- This upright joins a wheel's bearing tube to the mounting plate above it, on a skid-steered field vehicle.
- Datum: the axle line, in the upright's own middle plane.
- Below: a steel bearing tube, 70 mm in diameter, lies across the vehicle on the axle line. It ends 18 mm outboard of the datum plane.
- Above: the mounting plate's flat underside is 202 mm over the axle. Screw heads keep the space beyond 46 mm fore and aft.
- Inboard, a cover's wall stands 17 mm away. A slot in it, 76 mm wide, centred on the axle and open at the top, clears the bearing tube and the space above it.
- Worst load, in a full-power turn: 1.65 kN fore and aft and 870 N sideways, both at the axle line, with 7.1 kN of compression. A second plate further inboard keeps both ends from tilting sideways.
- Mud, water, stones.
- 400 a year, for a welding shop.

The largest bending is fore and aft, and a section that stays within 17 mm of the middle keeps out of the cover's slot. So the section should be deep along the vehicle and thin across it.

Box tube of 60 × 30 mm with a 2 mm wall, in S235, does this. Each load in turn, at the top:
- fore and aft: 1,650 × 202 / 5,100 = 65 MPa
- sideways, with both ends held: 870 × 92 / 3,430 = 23 MPa
- compression: 7,100 / 337 = 21 MPa

Together that is about 110 MPa, under half the yield stress.

The tube is sawn to 184 mm. Its lower end is then milled to a 70 mm round, so that it sits astride the bearing tube and the weld has no wide gap to fill. The upper end stays square against the plate. Its faces are 15 mm from the middle, 2 mm short of the plane of the cover's wall, and the slot there is 8 mm wider than the tube both fore and aft.

The part in build123d (millimetres):

```python
"""Leg. z = 0 is its lower end, 18 mm above the axle line; x runs across the vehicle."""

import math
from build123d import *

WHEEL_R = 325
TUBE_WALL, TUBE_R = 2, 3
RAIL = 30
RAIL_Z = 560
RAIL_UNDER = RAIL_Z - RAIL / 2
DRIVE_LUG_T = 12
LEG_W = 60
LEG_T = 30
AXLE_TUBE_D = 70
TOP_PLATE_T = 6
TOP_PLATE_Z = RAIL_UNDER - DRIVE_LUG_T - TOP_PLATE_T - WHEEL_R
X = Vector(1, 0, 0)
Z = Vector(0, 0, 1)
CUT, BASE = Mode.SUBTRACT, (Align.CENTER, Align.CENTER, Align.MIN)


def frame(at, z=Z, x=None):
    return Plane(origin=at, z_dir=z, x_dir=x).location


def rod(d, at, way, length, mode=Mode.ADD):
    with Locations(frame(at, way)):
        Cylinder(d / 2, length, align=BASE, mode=mode)


def bore(d, at, way, length):
    rod(d, at, way, length, CUT)


def box_tube(w, h, length, wall=TUBE_WALL):
    r = TUBE_R * wall / TUBE_WALL
    with BuildSketch() as section:
        RectangleRounded(w, h, r)
        RectangleRounded(w - 2 * wall, h - 2 * wall, r - wall, mode=CUT)
    extrude(section.sketch, amount=length)


LEG_FOOT = math.sqrt(AXLE_TUBE_D ** 2 - LEG_W ** 2) / 2  # where the coped end begins, above the axle

with BuildPart() as leg:
    box_tube(LEG_T, LEG_W, TOP_PLATE_Z - LEG_FOOT)
    bore(AXLE_TUBE_D, (-LEG_T / 2, 0, -LEG_FOOT), X, LEG_T)  # coped to the axle tube

result = leg.part
```
